Three power units and a circuit board of a patrol robot must come out together for repair. This part carries them. Coordinates are from its centre, x across and y forward.

- It stands on four rubber mounts with M6 threads at (±110, ±70).
- Safety relay at (-116, 0): M4 threads underneath at (-30, -15) and (30, 15) from its own centre.
- Two converters at (117, 29) and (117, -29): M4 threads underneath at (-29, -17) and (29, 17) from their centres.
- Circuit board on M3 spacers at (±65, 6) and (±65, -74).
- The only way out is down through the battery's bay. With the battery out, the way is 338 mm wide and 210 mm long between the edges of the floor. The battery's strap, pushed fully forward, bridges the front 31 mm of it, 45 mm above the frame.
- The load weighs 0.75 kg and sees shocks of 5 g. The board should not be flexed.
- The air is damp. 60 a year.

The bay decides the outline: 316 x 170 mm leaves 11 mm on each side and 20 mm at each end, enough to tilt and steer the loaded tray by hand. Its front edge passes under the strap; the converters, 31 mm further back, pass behind it. The corners are rounded to 10 mm so that they do not catch.

At 5 g the load is 37 N over the 220 mm between mounts. A flat 3 mm sheet bends 0.3 mm under it; at 1.5 mm it would be eight times as much, and the board would feel it. Folded edges could stiffen thinner sheet, but would add bending work and take room in the bay.

So the part is one laser-cut blank of 5052 with no folds. The alloy stands damp air well, so the tray is left bare.

All holes are plain and cut in the same pass: 6.6 for the mounts, 4.5 for the units and 3.4 for the spacers. Every thread is in the bought parts, so the tray needs no tapping.

The part in CadQuery (millimetres):

```python
"""Rear tray."""

import cadquery as cq

SIDES = (-1, 1)
CASTER_Y = -572


def corners(x, y, at=(0, 0)):
    return [(at[0] + i * x, at[1] + j * y) for i, j in ((-1, -1), (1, -1), (1, 1), (-1, 1))]


TUBE = 30
REAR_YS = (CASTER_Y + 70, CASTER_Y - 70)
RAIL_X = 184
MOUNT_X = 110
TRAY_X = RAIL_X - TUBE / 2
DECK_T = 3
REAR_TRAY_W = 2 * TRAY_X - 22
REAR_UNITS = {"Safety relay": (-116, CASTER_Y, 76, 46, 70, 10), "Converter 12 V": (117, -543, 74, 50, 30, 4), "Converter 5 V": (117, -601, 74, 50, 30, 4)}
CONTROLLER_AT = (0, -606)
CONTROLLER_SCREWS = corners(65, 40, at=(CONTROLLER_AT[0], CONTROLLER_AT[1] - CASTER_Y))


def unit_screws(length, width):
    return corners(length / 2 - 8, width / 2 - 8)[::1 if width > 100 else 2]


unit_spots = [(x + u, y + v - CASTER_Y) for x, y, length, width, *_ in REAR_UNITS.values() for u, v in unit_screws(length, width)]
mount_spots = [(s * MOUNT_X, y - CASTER_Y) for s in SIDES for y in REAR_YS]

tray = (
    cq.Workplane("XY")
    .box(REAR_TRAY_W, REAR_YS[0] - REAR_YS[1] + TUBE, DECK_T, centered=(True, True, False))
    .edges("|Z")
    .fillet(10)
    .faces(">Z")
    .workplane(origin=(0, 0, DECK_T))
    .pushPoints(unit_spots)
    .hole(4.5)
    .faces(">Z")
    .workplane(origin=(0, 0, DECK_T))
    .pushPoints(mount_spots)
    .hole(6.6)
    .faces(">Z")
    .workplane(origin=(0, 0, DECK_T))
    .pushPoints(CONTROLLER_SCREWS)
    .hole(3.4)
)

result = tray
```
